A drag chain for robot cables lies in a row of trays beside a track. This is the tray where the chain is fixed and the cables enter. Datum: its near end, on the centreline.

- Three brackets below, with M5 threads at y = 431, 988 and 1,545, x = ±58.
- Chain: 160 wide, 64 high, about 3 kg/m with cables; held by two M6 screws at y = 1,149, x = ±40.
- Junction box below, about 1 kg: cables rise through its 86 × 35 opening, centred at y = 1,259, with M4 threads round it 103 apart across and 32 along. Their screws also hold an entry plate, 120 × 58 and 5 thick, on the tray's floor over the opening; it closes round each cable.
- M4 earth screws at y = 40 and 1,936 on the centreline, and at x = -60, y = 1,389.

The next tray starts at y = 2,021; leave a gap. People reach in to lay cables, so edges must not cut. Chips and coolant mist. We build 120 a year.

The chain needs a floor and two guiding walls, which is a channel. I fold it from 2 mm DC01: 176 wide outside, 172 inside, so the 160 mm chain has 6 mm each side. Walls 56 high keep most of the chain's height between them and stiffen the floor over the 557 mm between brackets. A roll-formed channel would need tooling that 120 a year doesn't repay, and the openings would still have to be cut.

All openings are laser cut in the flat: the 86 × 35 window, 4.5 mm holes for box and earth screws, 6.6 for the chain and 6 for the brackets. At 1,976 long the tray leaves 45 mm to the next. Toward each end, the walls slope down by 30 over 105 mm.

Hands and cables pass over the rims and ends, so these are broken by 0.4 before powder coating. The earth spots are masked.

The model, in CadQuery:

```python
"""Tray feed."""

import cadquery as cq

CLEAR = {3: 3.4, 4: 4.5, 5: 5.5, 6: 6.6, 8: 9, 10: 11, 12: 13.5, 16: 18}
EDGE_BREAK = 0.4  # open edges of castings, weldments and sheet that are neither chamfered nor tumbled are dressed as much by hand before coating
TRAY_W = 176
TRAY_H = 56
TRAY_T = 2
TRAY_Y = 76
TRAY_L = 1976
TRAY_PITCH = 2021
TRAY_CHAMFER = (105, 30)
TRAY_BRACKETS, TRAY_SCREW_X = (431, 988, 1545), (-58, 58)
LINK_PITCH = 67
LINK_BEND = 30
LINKS = 56
LOWER_LINKS = 34
UPPER_LINKS = LINKS - LOWER_LINKS - 180 // LINK_BEND
LINK_SCREW_X = (-40, 40)
SHELF_Y = 2026
SHELF_SLOTS = (14, 32)
CHAIN_END_Y = SHELF_Y + SHELF_SLOTS[0]
CHAIN_START_Y = CHAIN_END_Y + (LOWER_LINKS - UPPER_LINKS) * LINK_PITCH
FEED_Y = CHAIN_START_Y + 110
FEED_WINDOW, FEED_SCREWS = (86, 35), (103, 32)  # panel cut-out and M4 holes of heavy-duty connector size 16B, for the housing and for the entry plate


def corners(size, at):
    """The four points of a level rectangle."""
    return [(at[0] + i * size[0] / 2, at[1] + j * size[1] / 2) for i in (-1, 1) for j in (-1, 1)]


TRAY_STARTS = [TRAY_Y + k * TRAY_PITCH for k in range(4)]


def pins(d, points):
    """Cylinders through the tray's floor, to cut holes with."""
    return cq.Workplane("XY").pushPoints(points).circle(d / 2).extrude(TRAY_T)


TRAY_BONDS = [(0, 40), (0, TRAY_L - 40)]  # earth studs on spots masked from the powder, for a lead across each gap
FEED_BOND = (-60, FEED_Y + 130)


def tray(length):
    t, (run, drop) = TRAY_T, TRAY_CHAMFER
    inside = (
        cq.Workplane("XY", origin=(0, 0, t))
        .box(TRAY_W - 2 * t, length, TRAY_H, centered=(True, False, False))
        .edges("|Y and <Z")
        .fillet(t)
    )
    outline = (
        cq.Workplane("YZ")
        .polyline([(0, -1), (length, -1), (length, TRAY_H - drop), (length - run, TRAY_H), (run, TRAY_H), (0, TRAY_H - drop)])
        .close()
        .extrude(TRAY_W, both=True)
    )
    channel = (
        cq.Workplane("XY")
        .box(TRAY_W, length, TRAY_H, centered=(True, False, False))
        .edges("|Y and <Z")
        .fillet(2 * t)
        .cut(inside)
        .intersect(outline)
    )

    def is_open(edge):
        """Along the rims or around the ends, but not across the sheet."""
        c = edge.Center()
        at_end = min(abs(c.y), abs(c.y - length)) < 0.01
        return edge.Length() > t + 0.1 and (at_end or c.z > TRAY_H - drop)

    return (
        channel.edges()
        .filter(is_open)
        .chamfer(EDGE_BREAK)  # too long for the tumbler: belt sanded and brushed by hand before powder coating
        .cut(pins(6, [(x, y) for x in TRAY_SCREW_X for y in TRAY_BRACKETS]))
        .cut(pins(CLEAR[4], TRAY_BONDS))
    )


start = TRAY_STARTS[1]
feed_window = (
    cq.Workplane("XY", origin=(0, FEED_Y - start, 0))
    .rect(*FEED_WINDOW)
    .extrude(TRAY_T)
    .edges("|Z")
    .fillet(3)
)

result = (
    tray(TRAY_L)
    .cut(feed_window)
    .cut(pins(CLEAR[4], [(x, y - start) for x, y in [*corners(FEED_SCREWS, (0, FEED_Y)), FEED_BOND]]))
    .cut(pins(CLEAR[6], [(x, CHAIN_START_Y - start) for x in LINK_SCREW_X]))
)
```
